- Takes the motor's drive at the first of two gear stages in a hand-launched flapping aircraft, and passes it to a small pinion on the same axis.
- Datum: the pinion's shoulder, on that axis; distances run aft.
- Carrier: the acetal pinion's hexagonal spigot, 2.12 mm across flats, from 0 to 1.25 mm. It must both drive and centre the wheel.
- Driven by the motor's acetal pinion: 9 teeth, module 0.3, 20°, profile shift +0.3, centre 6.3 mm away, teeth from −2.0 to 1.2 mm.
- Reduction at this mesh: 33:9.
- Room: a larger gear turns at −0.3 mm, the frame stands at 1.3 mm.
- Load: up to 4 mN·m with the motor stalled.
- Speed: up to 6,500 rpm.
- 20 a year, no mould.

At 4 mN·m the teeth carry about 0.8 N, so strength is easy; running true at 6,500 rpm is the harder part. With teeth this fine, a wheel that sits off centre binds once a turn.

The bore is a hexagon, 2.10 mm across flats, pressed on the 2.12 mm spigot. It is broached first, and the 33 teeth are then hobbed with the wheel held on that hexagon, so they follow the surface that will centre them. A shift of −0.3 keeps the 6.3 mm centres, and 0.05 mm comes off the teeth for backlash.

The wheel is nylon, 1 mm thick. That fits the spigot and leaves 0.3 mm to the frame.

Three 2.2 mm holes lighten it. They leave about 0.5 mm to the hexagon's corners and 0.6 mm to the roots of the teeth.

The model, in CadQuery:

```python
"""Idler wheel."""

import math
from math import acos, cos, degrees, radians, sin, tan
import cadquery as cq

MODULE = 0.3
PRESSURE_ANGLE = 20
SHIFT = 0.3  # plus on the pinions, minus on the wheels
BACKLASH = 0.05  # taken off the wheels
IDLER_TEETH = 33
IDLER_FACE, IDLER_HEX = 1, 2.1  # the wheel sits on a hexagon of its pinion
IDLER_HOLE_D, IDLER_HOLE_R, IDLER_HOLES = 2.2, 2.8, 3


def polar(r, angle):
    return (r * cos(radians(angle)), r * sin(radians(angle)))


def tip_radius(teeth, shift):
    return MODULE * (teeth / 2 + 1 + shift)


def gear_outline(teeth, shift, backlash=0):
    """Involute teeth, the first on +x."""
    pressure = radians(PRESSURE_ANGLE)
    pitch, tip = MODULE * teeth / 2, tip_radius(teeth, shift)
    base, root = pitch * cos(pressure), tip - 2.25 * MODULE
    involute = lambda a: tan(a) - a
    thick = MODULE * (math.pi / 2 + 2 * shift * tan(pressure)) - backlash
    half = lambda r: degrees(thick / (2 * pitch) + involute(pressure) - involute(acos(min(1, base / r))))
    start = max(base, root)
    middle = (start + tip) / 2
    step = 360 / teeth
    outline = cq.Workplane("XY").moveTo(*polar(root, -half(root)))
    for k in range(teeth):
        a = k * step
        if root < base:
            outline = outline.lineTo(*polar(base, a - half(base)))
        outline = (
            outline.threePointArc(polar(middle, a - half(middle)), polar(tip, a - half(tip)))
            .threePointArc(polar(tip, a), polar(tip, a + half(tip)))
            .threePointArc(polar(middle, a + half(middle)), polar(start, a + half(start)))
        )
        if root < base:
            outline = outline.lineTo(*polar(root, a + half(root)))
        outline = outline.threePointArc(polar(root, a + step / 2), polar(root, a + step - half(root)))
    return outline.close()


IDLER_HOLES_AT = [polar(IDLER_HOLE_R, 360 * k / IDLER_HOLES) for k in range(IDLER_HOLES)]


def across_corners(across_flats):
    return across_flats / cos(radians(30))


wheel = (
    gear_outline(IDLER_TEETH, -SHIFT, BACKLASH)
    .extrude(IDLER_FACE)
    .faces(">Z")
    .workplane(origin=(0, 0, 0))
    .polygon(6, across_corners(IDLER_HEX))
    .cutThruAll()
    .pushPoints(IDLER_HOLES_AT)
    .hole(IDLER_HOLE_D)
)

result = wheel
```
